Inside the bed of a gear hobbing machine a small gear pump supplies several places with oil. One outlet must feed the worm gear of the table's infeed screw, at the far end of the same room.

- Datum: the floor of the outlet's cutting-ring socket, for 8 mm pipe, 10 mm deep and opening upward. x runs along the bed, y across it, z up.
- The worm wheel's middle is at x 656, y −425. It is 32 mm wide along x and its rim reaches z 46. Oil released above it runs down into the worm's bath.
- A cast wall stands at x 700. A clip on it, at y −120 and z 63, holds an 8 mm pipe against the wall.
- The room's cover is at z 93.
- About 1 l/min, 3 bar at most. 20 a year.

Union and clip both take 8 mm pipe, so I use 8 × 1 mm steel tube. Its 6 mm bore carries 1 l/min at 0.6 m/s, and 3 bar stresses the wall with less than 1 MPa.

The pipe rises 63 mm to the clip's height, runs 696 mm along the bed, then turns and follows the wall for 365 mm. Both level runs lie between the height of the wheel's rim and the cover. The long leg ends with the pipe touching the wall, where the clip can hold it without packing.

A last turn of 45° brings the open end to x 661, y −400, above the wheel. It needs no nozzle, but as drawn it throws the oil too far. The oil leaves the level end at 0.6 m/s and sinks only 12 mm on the 30 mm to the wheel's edge at x 640. There the stream's underside is at z 48, so it passes 2 mm over the rim. Before the pipe is made, the last leg must be shortened by 30 mm, which puts the open end at x 682, y −379. The oil then comes down at about x 654, near the middle of the wheel, and runs on into the bath. The model below still has the longer leg, with its open end at x 661, y −400.

All bends have a 24 mm centreline radius, three times the diameter, so one bending die makes them all. The first leg keeps 39 mm straight, which leaves room for the union's nut and a spanner.

The model, in OpenSCAD:

```openscad
// Radial oil pipe, in the machine's coordinates: the brief's datum, the floor of
// the outlet's socket, lies at [-356, 240, 642] here. The axes point the same way.

$fn = 96;

FLANGE_T = 14;
DRIVE_WALL = -460;
THRUST_WALL = [344, 394];
RADIAL_Y = -185;
UNION_H = 20;
DRIVE_Z = 600;
DRIVE_STEP = 240;
CROSS_X = 300;
GEAR_PUMP_AT = [DRIVE_WALL + FLANGE_T, DRIVE_STEP, DRIVE_Z];
GEAR_PUMP = [96, 64, 110];
OIL_PIPE_D = 8;
PIPE_WALL = 1;
PIPE_BEND = 24;
PIPE_SOCKET = 10;
RADIAL_START = GEAR_PUMP_AT + [90, 0, GEAR_PUMP[1] / 2 + UNION_H - PIPE_SOCKET];
SPRAY_Z = 705;
RADIAL_PIPE = [
    RADIAL_START,
    [RADIAL_START[0], DRIVE_STEP, SPRAY_Z],
    [THRUST_WALL[0] - OIL_PIPE_D / 2, DRIVE_STEP, SPRAY_Z],
    [THRUST_WALL[0] - OIL_PIPE_D / 2, RADIAL_Y + 60, SPRAY_Z],
    [CROSS_X + 5, RADIAL_Y + 25, SPRAY_Z]
];

function unit(v) = v / norm(v);

// Stations [point, direction] around the bend at corner b, between a and c.
function bend(a, b, c, radius) =
    let (
        along = unit(b - a),
        out = unit(c - b),
        turn = acos(along * out),
        inward = unit(out - along * (along * out)),
        start = b - along * radius * tan(turn / 2),
        steps = max(1, round($fn * turn / 360))
    )
    [for (i = [0:steps])
        let (s = turn * i / steps)
        [start + radius * (sin(s) * along + (1 - cos(s)) * inward),
         cos(s) * along + sin(s) * inward]];

// A circle of points square to the path; the pipe rises first, then runs level.
function ring(station, r) =
    let (
        t = station[1],
        u = t[2] > 0 ? [0, 1, 0] : cross([0, 0, 1], t),
        v = cross(t, u)
    )
    [for (k = [0:$fn - 1])
        let (a = 360 * k / $fn)
        station[0] + r * (cos(a) * u + sin(a) * v)];

module pipe(corners, d, wall, radius) {
    last = len(corners) - 1;
    stations = [
        [corners[0], unit(corners[1] - corners[0])],
        for (i = [1:last - 1])
            each bend(corners[i - 1], corners[i], corners[i + 1], radius),
        [corners[last], unit(corners[last] - corners[last - 1])]
    ];
    n = $fn;
    row = 2 * n; // outer ring, then bore ring
    end = (len(stations) - 1) * row;

    polyhedron(
        points = [for (s = stations) each concat(ring(s, d / 2), ring(s, d / 2 - wall))],
        faces = [
            for (i = [0:len(stations) - 2], k = [0:n - 1])
                let (p = i * row + k, q = i * row + (k + 1) % n)
                each [
                    [p, p + row, q + row, q],
                    [q + n, q + n + row, p + n + row, p + n]
                ],
            for (k = [0:n - 1])
                let (q = (k + 1) % n)
                each [
                    [k, q, q + n, k + n],
                    [end + k + n, end + q + n, end + q, end + k]
                ]
        ],
        convexity = 6
    );
}

pipe(RADIAL_PIPE, OIL_PIPE_D, PIPE_WALL, PIPE_BEND);
```
